Two angular-contact bearings, 12 x 28 x 8 mm, hold the upper end of a lift's ball screw in a block, and something must keep their outer rings down. The rings stand 0.3 mm proud of the block. Measured from the screw's axis, the block has M4 threads at x ±15, y ±14. The flat face of the upper outer ring runs from 22.6 to 28 mm diameter; the inner ring is 17.1 mm across and turns with a locknut of 17 mm diameter, whose hexagon starts 5 mm above the rings. A turning coupling begins 13.7 mm above them. When the lift drives downward, the screw pushes the rings up with 200 N. The place is dry and enclosed. 150 robots a year need one each.

A flat plate with one bore and four holes is enough, laser cut from 3 mm 6061-T6 and tumbled.

The bore is 23 mm. It leaves a 2.5 mm wide land on the outer ring and 3 mm of air round the locknut. At 3 mm thickness the plate also ends below the locknut's hexagon, so a spanner can reach it.

Because the rings stand proud, the plate bears on them and not on the block, and the screws really clamp the bearings. The 200 N puts 50 N on each screw, about 7.8 mm from the land; over 10 mm of plate that bends it with 50 × 7.8 × 6 / (10 × 3²) = 26 MPa, on top of the clamping. The clamping is the greater load, as nothing supports the plate under the screws: at an M4's usual 3 N m, some 4 kN a screw, its corners would bend for good. So the screws are tightened to only 0.25 N m, with thread-locking compound. That gives about 0.25 / (0.2 × 0.004) = 310 N each, 1240 N in all against the 200 N, and 310 × 7.8 × 6 / (10 × 3²) = 161 MPa. With the 26 MPa that makes 187 MPa, and 6061-T6 yields at about 275 MPa. The outline is 42 by 39 mm with 5 mm corners, which leaves at least 3 mm of metal outside each 4.5 mm hole.

CAD program (build123d, mm):

```python
"""Bearing retainer. The screw's axis stands at x 0, y 14, and the plate's underside, on the rings, lies at z 485.3."""

import math
from dataclasses import dataclass
from functools import cache
from build123d import *

CUT = Mode.SUBTRACT
UP = (0, 0, 1)
RIGHT = (1, 0, 0)
BACK = (0, 1, 0)
SIDES = (-1, 1)
TIE_T = 3
SCREW_Y = 14
UPPER_Z = 459
UPPER_H = 26
THRUST_NIP = 0.3  # the outer rings stand proud by more than their widths stray, so the retainer clamps them
RETAINER_Z = UPPER_Z + UPPER_H + THRUST_NIP
METRIC = {2: (0.4, 2.4, 4.4, 3.8, 1.5), 2.5: (0.45, 2.9, 5, 4.5, 2), 3: (0.5, 3.4, 6.5, 5.5, 2.5), 4: (0.7, 4.5, 8, 7, 3), 5: (0.8, 5.5, 10, 8.5, 4), 6: (1, 6.6, 11, 10, 5), 8: (1.25, 9, 15, 13, 6)}
CAP, BUTTON, SUNK, GRUB, HEX = "ISO4762", "ISO7380", "ISO10642", "ISO4026", "ISO4017"
HEXAGONS = {4: (7, 2.8, 2), 5: (8, 3.5, 2.5)}  # across flats, a bolt's head, a thin nut


def facing(points, way):
    return [Plane(origin=p, z_dir=way).location for p in points]


def rounds(points, way, d, length, mode=Mode.ADD):
    """Cylinders that start at the points and run that way."""
    with Locations(*facing(points, way)):
        Cylinder(d / 2, length, align=(Align.CENTER, Align.CENTER, Align.MIN), mode=mode)


def holes(points, way, d, depth):
    rounds(points, way, d, depth, CUT)


def cones(points, way, d0, d1, length, mode=CUT):
    with Locations(*facing(points, way)):
        Cone(d0 / 2, d1 / 2, length, align=(Align.CENTER, Align.CENTER, Align.MIN), mode=mode)


def outline(corners):
    """A face through corners (x, y) or (x, y, radius)."""
    points, ends, edges = [Vector(c[0], c[1]) for c in corners], [], []
    for k, p in enumerate(points):
        r = corners[k][2] if len(corners[k]) > 2 else 0
        a, b = (points[k - 1] - p).normalized(), (points[(k + 1) % len(points)] - p).normalized()
        half = math.acos(max(-1, min(1, a.dot(b)))) / 2
        ends.append((p + a * (r / math.tan(half)), p + (a + b).normalized() * (r / math.sin(half) - r), p + b * (r / math.tan(half))) if r else (p,))
    for last, this in zip(ends[-1:] + ends, ends):
        if (this[0] - last[-1]).length > 1e-6:
            edges.append(Edge.make_line(last[-1], this[0]))
        if len(this) == 3:
            edges.append(Edge.make_three_point_arc(*this))
    return Face(Wire(edges))


def oblong(x0, x1, y0, y1, r=0):
    return [(x0, y0, r), (x1, y0, r), (x1, y1, r), (x0, y1, r)]


def prism(corners, axis, start, end, mode=Mode.ADD):
    """An outline in (x, y), (y, z) or (x, z), drawn out along z, x or y."""
    plane, way = {"z": (Plane.XY, UP), "x": (Plane.YZ, RIGHT), "y": (Plane.XZ, BACK)}[axis]
    extrude(Pos(Vector(way) * min(start, end)) * (plane * outline(corners)), abs(end - start), dir=way, mode=mode)


def spin(corners, mode=Mode.ADD):
    """An outline in (radius, z), revolved about z."""
    revolve(Plane.XZ * outline(corners), Axis.Z, mode=mode)


def ring(count, pcd, z, start=0, x=0, y=0):
    return [(x + pcd / 2 * math.cos(a), y + pcd / 2 * math.sin(a), z) for a in (math.radians(start + 360 * k / count) for k in range(count))]


@dataclass(frozen=True)
class Screws:
    """One pattern of screws. Its points lie on the joint face, the heads lie that way from it, and grip is the clamped length."""
    standard: str
    d: float
    length: float
    grip: float
    way: tuple
    points: list

    @property
    def article(self):
        return f"{self.standard} M{self.d}x{self.length}"

    @property
    def inward(self):
        return tuple(-v for v in self.way)

    @property
    def depth(self):
        return math.ceil(2 * (self.length - self.grip + 1.5 * METRIC[self.d][0])) / 2

    def at(self, height, frame=Pos()):
        return [tuple((frame * Pos(Vector(p) + Vector(self.way) * height)).position) for p in self.points]

    def tap(self, through=None, frame=Pos()):
        pitch = METRIC[self.d][0]
        holes(self.at(0, frame), self.inward, self.d, through or self.depth)
        if not through:
            holes(self.at(0, frame), self.inward, self.d - pitch, self.depth + 2 * pitch)

    def clear(self, sunk=0, frame=Pos()):
        hole, counterbore = METRIC[self.d][1:3]
        holes(self.at(0, frame), self.way, hole, self.grip)
        if self.standard == SUNK:
            cones(self.at(self.grip, frame), self.inward, 2.24 * self.d, hole, (2.24 * self.d - hole) / 2)
        if sunk:
            holes(self.at(self.grip, frame), self.way, counterbore, sunk)

    def threads(self, depth=None, frame=Pos()):
        return [thread(False, self.d, METRIC[self.d][0], a, b) for a, b in zip(self.at(0, frame), self.at(-(depth or self.depth), frame))]

    def copies(self, frame=Pos()):
        return [frame * place * make_screw(self.standard, self.d, self.length) for place in facing(self.at(self.grip), self.way)]


def thread(male, d, pitch, start, end):
    return {"male": male, "d": d, "pitch": pitch, "from": list(start), "to": list(end)}


RETAINER_SCREWS = Screws(CAP, 4, 12, TIE_T + THRUST_NIP, UP, [(s * 15, SCREW_Y + t * 14, UPPER_Z + UPPER_H) for s in SIDES for t in SIDES])


def hexagon(flats):
    return [p[:2] for p in ring(6, flats / math.cos(math.pi / 6), 0)]


@cache
def make_screw(standard, d, length):
    head, key = METRIC[d][3:]
    r, tip = d / 2, 0.12 * d
    crown, top = {CAP: ([(r, 0), (head / 2, 0), (head / 2, 0.9 * d), (0.45 * head, d)], d),
                  BUTTON: ([(r, 0), (0.95 * d, 0), (0.95 * d, 0.08 * d), (0.86 * d, 0.22 * d), (0.66 * d, 0.42 * d), (0.42 * d, 0.55 * d)], 0.55 * d),
                  SUNK: ([(r, -0.62 * d), (1.12 * d, 0)], 0), GRUB: ([(r, 0)], 0), HEX: ([(r, 0)], 0)}[standard]
    with BuildPart() as screw:
        spin([(0, -length), (r - tip, -length), (r, tip - length), *crown, (0, top)])
        if standard == HEX:
            prism(hexagon(HEXAGONS[d][0]), "z", 0, HEXAGONS[d][1])
        else:
            prism(hexagon(key if standard == CAP else 0.6 * d if standard != GRUB else r), "z", top - 0.45 * d, top, CUT)
    return screw.part


z = RETAINER_Z
with BuildPart() as retainer:
    prism(oblong(-21, 21, SCREW_Y - 19.5, SCREW_Y + 19.5, 5), "z", z, z + TIE_T)
    holes([(0, SCREW_Y, z)], UP, 23, TIE_T)
    RETAINER_SCREWS.clear()

result = retainer.part
```
